The valve in the manifold half of a coolant coupling has to shut flush with the nose and open when the other half pushes it in. Measure from its front face, which is level with the nose when shut.

The body around it has a 7.24 mm bore for the first 4.1 mm, then a 30° cone (to the axis) out to a 9.5 mm chamber. The valve seals in the bore with a 4.5 × 1.5 mm O-ring and stops on the cone. A flat 7.18 mm post pushes it back 10.4 mm, at most 11. It must stay centred once clear of the bore and find its way back.

A spring, 7.3 mm inside and 8.9 mm outside, pushes forward from 10 mm behind the face with 10 to 14 N. Pressure adds 28 N at work and 85 N at the 20.7 bar limit.

Open, 6.4 l/min of water-glycol flows past it either way. 50,000 a year.

One piece can seal, guide and stop, if the coolant has a way through the guide. I turn it from stainless 316 and mill three flutes from the rear.

The head is 7.18 mm across, a 0.06 mm running fit in the bore. Its groove has a 4.7 mm root, which squeezes the O-ring by (1.5 − 1.27)/1.5 = 15%. With the valve open, the ring between this seal and the chamber is the tightest spot, at 24 mm².

Behind the head a 30° cone matches the body's, so the fins stop on it and set the face flush. The three fins are 9.3 mm across, 0.1 mm clear of the chamber all round, and keep the head in line for its return into the bore.

The flutes are 6 mm wide on an 8.6 mm circle and open about 44 mm² in the chamber, 25 mm² of it inside the spring. At the rear, a 7 mm pilot 1.5 mm long centres the spring.

The part in OpenSCAD (millimetres):

```openscad
// Poppet.

$fn = 96;

VALVE_D = 7.24;
PLAY = 0.1;
RUNNING = 0.06;
BREAK = 0.1;
LEAD_IN = 30;
CHAMBER_D = 9.5;
HEAD_D = VALVE_D - RUNNING;
HEAD_L = 4.1;
FIN_D = CHAMBER_D - 2 * PLAY;
FIN_END = 10;
PILOT_D = 7;
POPPET_L = 11.5;
FLUTES = 3;
FLUTE_D = 6;
FLUTE_PCD = 8.6;
VALVE_GROOVE = [4.7, 1.4, 1.8];  // root diameter, start, width
eps = 0.01;

// Length of a cone between two diameters, at an angle to its axis.
function run(d0, d1, angle = 45) = abs(d1 - d0) / 2 / tan(angle);

POPPET = [
    [HEAD_D - 2 * BREAK, 0],
    [HEAD_D, BREAK],
    [HEAD_D, HEAD_L - run(HEAD_D, VALVE_D, LEAD_IN)],
    [FIN_D, HEAD_L + run(VALVE_D, FIN_D, LEAD_IN)],
    [FIN_D, FIN_END],
    [PILOT_D, FIN_END],
    [PILOT_D, POPPET_L]
];

// Half section of a turned piece.
module section(corners) {
    polygon([for (c = corners) [c[0] / 2, c[1]]]);
}

module groove(root, start, width, mouth) {
    section([[root, start], [mouth, start], [mouth, start + width], [root, start + width]]);
}

module poppet() {
    rotate_extrude()
        difference() {
            section(concat([[0, 0]], POPPET, [[0, POPPET_L]]));
            groove(VALVE_GROOVE[0], VALVE_GROOVE[1], VALVE_GROOVE[2], HEAD_D + 2 * eps);
        }
}

module flutes() {
    for (i = [0 : FLUTES - 1])
        rotate(i * 360 / FLUTES)
            translate([FLUTE_PCD / 2, 0, HEAD_L])
                cylinder(d = FLUTE_D, h = POPPET_L);
}

difference() {
    poppet();
    flutes();
}
```
